On top of a pepper mill sits a knob that the user turns by fingers to set the grind and takes off to refill. It is also the mill's ornament, so it should look good bare.

Take the flat top of the mill's head as zero. The head is thin sheet with a 5.5 mm hole, backed by a column 10.8 mm across. Through the hole comes a shaft with an M5 × 0.8 thread and a 0.6 mm chamfer at its end. Depending on the setting, it stands between 6.4 and 8.8 mm above zero.

A spring pulls the shaft down with 10 to 15 N, and friction under the knob helps to hold the setting. Someone may lean on the knob with 200 N. At least 4 threads must be engaged at every setting. There is 35 mm of free height above the head. The knob doesn't touch pepper. Volume: 20,000 a year.

Brass C360 machines fast, cuts a clean thread and polishes well, so the knob is turned from bar, then polished and lacquered.

It is an 18 mm ball, easy to grip from any side, with its centre 7.5 mm above the head. Facing it off there leaves a flat seat 9.9 mm across. This lies wholly over the column, and 200 N on its 54 mm² makes under 4 MPa.

The hole is blind, to keep the top of the ball whole. It is drilled 4.2 mm to a depth of 13 mm and tapped for 11 mm. The shaft enters 8.8 mm at most, so it never bottoms and the seat always carries the load. At the least entry, 6.4 mm less the lead-ins still gives over 6 threads.

A 5.5 mm countersink at the mouth helps the thread to start after a refill.

The part in FreeCAD (millimetres):

```python
"""Ball nut."""

import FreeCAD as App
import Part
from FreeCAD import Vector

BALL_R, BALL_CENTRE = 9, 7.5
SHAFT_HOLE = 5.5
THREAD = 5
TAP_DEPTH, TAP_DRILL, DRILL_DEPTH = 11, 4.2, 13

below = Part.makeBox(2 * BALL_R, 2 * BALL_R, 2 * BALL_R, Vector(-BALL_R, -BALL_R, -2 * BALL_R))

ball = Part.makeSphere(BALL_R, Vector(0, 0, BALL_CENTRE)).cut(below)
ball = ball.cut(Part.makeCylinder(TAP_DRILL / 2, DRILL_DEPTH))
ball = ball.cut(Part.makeCylinder(THREAD / 2, TAP_DEPTH))  # blind M5 thread
ball = ball.cut(Part.makeCone(SHAFT_HOLE / 2, 0, SHAFT_HOLE / 2))

result = ball
Part.show(result)
```
